- Job: locks a sliding frame tube inside its sleeve on a field robot, which fixes the track width and the side rails' place. Staff pull it by hand, with gloves on, when they reset the track.
- Sleeve: 56 mm wide outside. The tube inside is 45 mm wide with 3 mm walls at the thinnest. Both are aluminium 6061-T6.
- Both have 12.5 mm cross holes that line up, right through the 56 mm.
- A spring clip of 2.5 mm wire, made for a 12 mm pin, keeps it in on the far side.
- Load: up to 1,720 N along the tube. With loose holes, one pin may take all of it.
- Wing screws remove the shake, so the pin may hang loose.
- Outdoors, in mud and rain.
- 160 a year.

The clip and the holes settle a 12 mm pin. It works in double shear: 1,720 / (2 × 113 mm²) = 7.6 MPa, so plain S235 bright bar is ample. The tube's wall is the softer partner, at 1,720 / (2 × 12 × 3) = 24 MPa.

Bending the bar gives a handle without a weld or a second piece. The bend has a 22 mm radius and turns 72 degrees into a 42 mm straight grip, which leans out from the sleeve and leaves room for gloved fingers. It begins 2 mm inside the sleeve, so the curve stops on the hole's rim and no collar is needed.

The shank reaches 68 mm from the sleeve's near face, 12 past the far one. The 4 mm clip hole is centred 1.5 mm beyond the far face, which keeps the pin captive with little play. Both ends have 1 mm chamfers, and the shank's helps it find the holes. Blackening would hardly keep rust off in mud and rain, and a rusty pin can jam in its holes. So the pin is zinc-plated, after bending and drilling: 0.01 mm of zinc all round still leaves 0.48 mm of play in the holes.

The part in build123d (millimetres):

```python
"""Bent pin."""

import math
from build123d import *

def tan(degrees):
    return math.tan(math.radians(degrees))


def polar(r, degrees):
    return r * math.cos(math.radians(degrees)), r * math.sin(math.radians(degrees))


SLEEVE_W, SLEEVE_H, SLEEVE_WALL, _ = SLEEVE_TUBE = 56, 76, 5, 6
PIN_D = 12  # before zinc plating, which adds 0.01 all round
PIN_SHANK, PIN_SUNK, PIN_BEND_R, PIN_BEND, PIN_HANDLE = 68, 2, 22, 72, 42  # the bend starts PIN_SUNK inside the sleeve and stops on its rim
CLIP_AT = SLEEVE_W + 1.5
CLIP_HOLE = 4


def boss(d, start, end, spots=((0, 0),), plane=Plane.XY, mode=Mode.ADD):
    with Locations(*[plane.location * Pos(u, v, (start + end) / 2) for u, v in spots]):
        Cylinder(d / 2, abs(end - start), mode=mode)


def holes(d, spots=((0, 0),), start=-500, end=500, plane=Plane.XY):
    boss(d, start, end, spots, plane, Mode.SUBTRACT)


corner = PIN_BEND_R * tan(PIN_BEND / 2)
u, v = polar(corner + PIN_HANDLE, 90 - PIN_BEND)
with BuildPart() as pin:
    with BuildLine(Plane.XZ):
        FilletPolyline((0, -PIN_SHANK), (0, corner - PIN_SUNK), (u, corner - PIN_SUNK + v), radius=PIN_BEND_R)
    with BuildSketch(Plane.XY.offset(-PIN_SHANK)):
        Circle(PIN_D / 2)
    sweep()
    chamfer([edge for face in pin.faces().filter_by(GeomType.PLANE) for edge in face.edges()], 1)
    holes(CLIP_HOLE, [(0, -CLIP_AT)], -PIN_D, PIN_D, Plane.YZ)

result = pin.part
```
